The screw of an electric gripper runs in a thrust bearing, and the bearing must not lift out of its bridge when the screw pushes toward the fingertips. That push reaches 870 N at the motor's current limit.

The bearing's outer ring is 19 mm across and stands 0.3 mm proud of the bridge. A locknut, 12 mm across at most, turns with the screw in the middle. Four M2.5 threads in the bridge lie on a 21 by 15 mm rectangle about the screw's axis. The housing leaves 22.5 mm across the short side and 36 mm along the long one. The place is open to some dust and coolant. One goes into each of 1,000 grippers a year.

A flat plate does this job: it presses on the proud ring before it can reach the bridge, so the ring is always clamped. The 15 mm hole clears the locknut by 1.5 mm all round and still covers 2 mm of the ring's edge.

The push puts about 220 N on each screw. But the plate spans the 0.3 mm gap over the bridge, so it bends with all that the screws are tightened to, and that must exceed the push. At 0.15 N m, with a torque factor of 0.2, each screw pulls about 300 N, or 1,200 N in all against 870 N. It stands 12.9 mm from the axis and the ring is loaded near 8.5 mm, so the plate bends with 300 × 4.4 = 1,320 N mm at each corner. Counting only 10 mm of width, 2 mm of thickness gives about 200 MPa, just within the yield of 304 stainless, about 205 MPa. At 1.5 mm it would be about 350 MPa, and the plate could bend for good.

The 2 mm plate would bend for good too if the screws were tightened as M2.5 usually is: 0.5 N m pulls about 1,000 N and gives about 660 MPa. So the assembly drawing must call for 0.15 N m, and for threadlocker, as screws this lightly tightened can work loose.

The outline is 27 by 22 mm with 3.2 mm corners, and the screw holes are 2.9 mm. Everything is one flat contour, so a laser cuts it from sheet, and stainless needs no coating against the coolant.

The part in build123d (millimetres):

```python
"""Retainer."""

from build123d import *

CLEARANCE = {2: 2.2, 2.5: 2.9, 3: 3.4, 4: 4.5}
NECK_R = 3.2
BRIDGE_BORE = 15
RETAINER_L, RETAINER_W, RETAINER_T, RETAINER_SCREWS = 27, 22, 2, (21, 15)

with BuildPart() as retainer:
    with BuildSketch():
        RectangleRounded(RETAINER_L, RETAINER_W, NECK_R)
        Circle(BRIDGE_BORE / 2, mode=Mode.SUBTRACT)
        with GridLocations(*RETAINER_SCREWS, 2, 2):
            Circle(CLEARANCE[2.5] / 2, mode=Mode.SUBTRACT)
    extrude(amount=RETAINER_T)

result = retainer.part
```
